- One of four rollers that carry the sliding seat of a home rower; 80,000 a year.
- Track: a groove in an anodised aluminium rail, 34 mm high and 14 deep, with sharp edges at its mouth and corners rounded by 0.5 mm at its floor. The roller runs on the lower lip and is held down by the upper one.
- From the groove's floor to the seat bracket is 16 mm. A 1 mm washer sits against the bracket.
- It turns on a 6000 ball bearing (10 × 26 × 8), next to that washer.
- An M10 button-head bolt comes from the groove side. Its head, 17.5 across and 5.5 high, must not touch the rail.
- Load: 840 N on the worst roller, when the rider leans hard on the backrest.
- It should run quietly, dry, and without marking the rail.

Quiet, dry running on anodised aluminium suits acetal, which can be moulded at this volume. The roller is 33.6 mm across, so it has 0.4 mm of play between the lips, and 14.5 wide, which with the washer leaves 0.5 mm to the groove's floor.

The bearing sits flush with the bracket side, in a seat 8 mm deep. Behind it the bore stays open for 6.5 mm, so the bolt's head is sunk 1 mm below the face. The seat is bored after moulding to 25.92 mm, because a press fit needs closer size than the mould holds. That leaves 3.8 mm of acetal round the bearing.

The edges have a 1 mm radius, and about 12.5 mm of tread touches the flat of the lip. At 840 N, spread evenly, I estimate a contact pressure of 62 MPa. But the bearing backs only 7 mm of that tread, and the open end gives way, so the pressure over the bearing is higher: up to 83 MPa if those 7 mm carry everything. That is high for acetal, so flat spots after long parking need a test.

The part in CadQuery (millimetres):

```python
"""Seat roller."""

import cadquery as cq

ROLLER_SEAT = 26 - 0.08
ROLLER_D = 33.6
ROLLER_W = 14.5


def roller_seat(z, bored):
    """From a roller's face at z to the shoulder of its bearing; it is moulded small, with draft."""
    r = ROLLER_SEAT / 2
    return (r - 0.2 * (not bored), z), (r - 0.3 * (not bored), z - 8), (12.4, z - 8)


bored = True

r = ROLLER_D / 2

result = (
    cq.Workplane("XZ")
    .polyline([*roller_seat(0, bored), (12.6, -ROLLER_W), (r, -ROLLER_W), (r, 0)])
    .close()
    .revolve(360, (0, 0, 0), (0, 1, 0))
    .edges("%CIRCLE")
    .edges(cq.selectors.RadiusNthSelector(-1))
    .fillet(1)
)
```
